The gripper of a teaching robot is closed by a screw that pulls a nut. Please design the screw; x runs forward along its axis from the wrist's centre.

The gear motor's face is at x = -24.5. Its shaft is 6 mm in diameter, with a flat 2.5 mm from the centre over the last 12 mm, and ends at -8.5. It gives up to 0.25 N m, but its gearhead must take no thrust. The screw passes through a tube from behind: bore 12 mm up to x = -3, then 6.5 mm up to the tube's front face at 43. A thrust washer of 6.1 x 11 x 1 mm lies at each of those faces and takes up to 235 N; leave 0.3 mm of end play. The nut is brass, M6, 10 mm long, and its middle travels from 60 to 73. A plain 4.5 mm hole from 78 to 88 steadies the tip. 150 a year, greased at assembly.

The screw must take torque from the motor and keep its thrust to itself. So its head, 11 mm across, has a D-shaped bore that slides on the motor shaft with 0.05 mm of play. The bore ends 1 mm beyond the shaft's tip, so the two never push on each other.

The head's front face at x = -4 bears on the rear washer. In front, a groove at 44.3 takes an E-clip behind the other washer, which leaves the 0.3 mm of end play. The groove is the thinnest section at 4 mm: 235 / 12.6 = 19 MPa in tension, and 250 / 12.6 = 20 MPa in torsion.

The M6 thread runs from 52 to 78, as far as the nut needs it. Beyond it a 4.46 mm journal runs in the steadying hole.

The screw is turned from free-cutting steel in short stretches, as it is slender. In a plain 90 degree cone the tailstock's 60 degree point would stand on its tip only, so the screw's end has a 60 degree centre, 1.7 mm across its mouth, with a 0.8 mm pilot that ends 1.5 mm deep and keeps the point's tip free. The D is broached last; a 5 mm pilot hole guides the broach and goes 1 mm deeper for the chips. That last millimetre holds only 20 mm³, and the broach cuts 8 mm² x 9 mm, or about 70 mm³. So it is drawn out at depths of 5, 7, 8 and 9 mm, and each time the 5 mm drill clears the hole.

CAD program (OpenSCAD, mm):

```openscad
// Lead screw. It is built along z, which is the brief's x, from the same origin.

$fn = 96;
eps = 0.01;

LEAD = 0.5;  // lead-in chamfer
RUN = 0.04;  // a journal under its plain bush
ECLIP_SLOT = 0.75;
MOTOR_SHAFT = 6;
MOTOR_FLAT = 2.5;
MOTOR_SHAFT_L = 16;
MOTOR_FACE = -24.5;
TUBE_END = 43;
SCREW_D = 6;
SCREW_HEAD = 11;
SCREW_HEAD_X = [-21, -4];
SCREW_THREAD = [52, 78];
SCREW_TIP = 4.5;
SCREW_END = 87;
SCREW_CENTRE = [0.8, 1.7, 1.5];  // the 60 degree centre in the tip: pilot, mouth and whole depth
SCREW_CLIP = [4, 9];  // the E-clip's groove and outside
SCREW_WASHER_T = 1;  // a thrust washer at each end of the tube's bore
SCREW_PLAY = 0.3;  // between the two washers: the rear one takes the thrust of closing, the front one that of opening
COUPLING_L = 9;
COUPLING_PLAY = 0.05;  // the screw's D bore slides on the gear motor's flat, so that no thrust reaches the gearhead
COUPLING_MOUTH = 6.2;  // the counterbore before the D
COUPLING_PILOT = 5;  // the hole that the broach follows
CHIP_ROOM = 1;  // the pilot's depth beyond the D

COUPLING_END = MOTOR_FACE + MOTOR_SHAFT_L + 1;
COUPLING_START = COUPLING_END - COUPLING_L;
SCREW_CLIP_X = TUBE_END + SCREW_PLAY + SCREW_WASHER_T;

module coupling_sketch() {
    difference() {
        circle(d = MOTOR_SHAFT + COUPLING_PLAY);
        translate([MOTOR_FLAT + COUPLING_PLAY / 2, -MOTOR_SHAFT / 2])
            square(MOTOR_SHAFT);
    }
}

module body() {
    r = SCREW_D / 2;
    tip = (SCREW_TIP - RUN) / 2;
    start = r - tip;  // the thread begins with a chamfer down to the journal
    rotate_extrude()
        polygon([
            [0, SCREW_HEAD_X[0]],
            [SCREW_HEAD / 2, SCREW_HEAD_X[0]],
            [SCREW_HEAD / 2, SCREW_HEAD_X[1]],
            [r, SCREW_HEAD_X[1]],
            [r, SCREW_CLIP_X],
            [SCREW_CLIP[0] / 2, SCREW_CLIP_X],
            [SCREW_CLIP[0] / 2, SCREW_CLIP_X + ECLIP_SLOT],
            [r, SCREW_CLIP_X + ECLIP_SLOT],
            [r, SCREW_THREAD[1] - start],
            [tip, SCREW_THREAD[1]],
            [tip, SCREW_END - LEAD],
            [tip - LEAD, SCREW_END],
            [0, SCREW_END]
        ]);
}

module coupling_bore() {
    r = COUPLING_MOUTH / 2;
    rotate_extrude()
        polygon([
            [0, SCREW_HEAD_X[0] - eps],
            [r + LEAD + eps, SCREW_HEAD_X[0] - eps],
            [r, SCREW_HEAD_X[0] + LEAD],
            [r, COUPLING_START],
            [0, COUPLING_START + r * tan(31)]  // the drill's point leads the shaft in
        ]);
    translate([0, 0, COUPLING_START - eps])
        cylinder(d = COUPLING_PILOT, h = COUPLING_L + CHIP_ROOM + eps);
    translate([0, 0, COUPLING_START - eps])
        linear_extrude(COUPLING_L + eps)
            coupling_sketch();
}

// for the tailstock
module centre() {
    pilot = SCREW_CENTRE[0] / 2;
    mouth = SCREW_CENTRE[1] / 2;
    depth = SCREW_CENTRE[2];
    rotate_extrude()
        polygon([
            [0, SCREW_END - depth],
            [pilot, SCREW_END - depth],
            [pilot, SCREW_END - (mouth - pilot) / tan(30)],
            [mouth + eps * tan(30), SCREW_END + eps],
            [0, SCREW_END + eps]
        ]);
}

difference() {
    body();
    coupling_bore();
    centre();
}
```
